- A common support for the plates of several stations inside a pallet loop.
- Datum: x along the lane from the support's left limit, z from the deck.
- It stands on three legs of 30 × 30 mm, at x = 41, 504 and 864. Their tops are at z = 80, each with an M8 thread in the centre, 23 mm deep.
- The station plates, 5 mm thick, lie on it at z = 110. They span from x = -4 to 1,017, and two of them cover a leg.
- Instructors shift the plates along x to line them up with stopped pallets.
- Load: about 2 kg of plates and fittings, and a hand pressing down with 50 N.
- Annual need: five.

Plates that must slide along x ask for a continuous slot, not a row of holes. A 30 × 30 mm slotted profile fills the height from leg top to plate exactly, and a plate can be loosened, moved and clamped again. I saw it 1,019 mm long.

Two plates lie right over leg screws, so no head may stand up. At 41, 504 and 864 mm I drill 8.4 mm through and counterbore 14 mm wide and 9 mm deep. The 8 mm high M8 heads end 1 mm below the top face.

The longest span is 463 mm. A hand in its middle bends it by 50 × 463³/(48 × 70,000 × 37,400) = 0.04 mm, and one on the free right end by less than 0.1 mm, so a fourth leg would bring nothing.

The ends carry no load and stay untapped.

The model, in CadQuery:

```python
"""Station rail. Here z runs along the lane from the rail's left end and y points up; the origin lies on the profile's axis, 95 mm above the deck."""

import cadquery as cq

CLEAR = {3: 3.4, 4: 4.5, 5: 5.5, 6: 6.6, 8: 8.4}
SLOT_8 = dict(opening=8.2, lip=2.1, cavity=16.5, wall=5, floor=8.5, depth=9)
CAGE = 30
CAGE_CORE = 6.8
BOLT_SINK = 14
STATION_RAIL = (-594, 425)
STATION_LEG_XS = (-553, -90, 270)


def slotted(width, height, slot, faces):
    """A rectangle with T-slots at the given places on its bottom, right, top and left face."""
    half = [
        (slot["opening"] / 2, 0),
        (slot["opening"] / 2, slot["lip"]),
        (slot["cavity"] / 2, slot["lip"]),
        (slot["cavity"] / 2, slot["wall"]),
        (slot["floor"] / 2, slot["depth"]),
    ]
    points, edge = [], 1
    for (cos, sin), places, (long, out) in zip(((1, 0), (0, 1), (-1, 0), (0, -1)), faces, ((width, height), (height, width)) * 2):
        side = [(edge - long / 2, 0)]
        for place in places:
            side += [(place - u, v) for u, v in half] + [(place + u, v) for u, v in half[::-1]]
        points += [(u * cos - (v - out / 2) * sin, u * sin + (v - out / 2) * cos) for u, v in side + [(long / 2 - edge, 0)]]
    return points


length = STATION_RAIL[1] - STATION_RAIL[0]
bolts = [(x - STATION_RAIL[0], 0) for x in STATION_LEG_XS]

rail = (
    cq.Workplane("XY")
    .polyline(slotted(CAGE, CAGE, SLOT_8, [[0]] * 4))
    .close()
    .moveTo(0, 0)
    .circle(CAGE_CORE / 2)
    .extrude(length)
)

result = (
    rail.copyWorkplane(cq.Workplane("ZX", origin=(0, CAGE / 2, 0)))
    .pushPoints(bolts)
    .cboreHole(CLEAR[8], BOLT_SINK, SLOT_8["depth"])
)
```
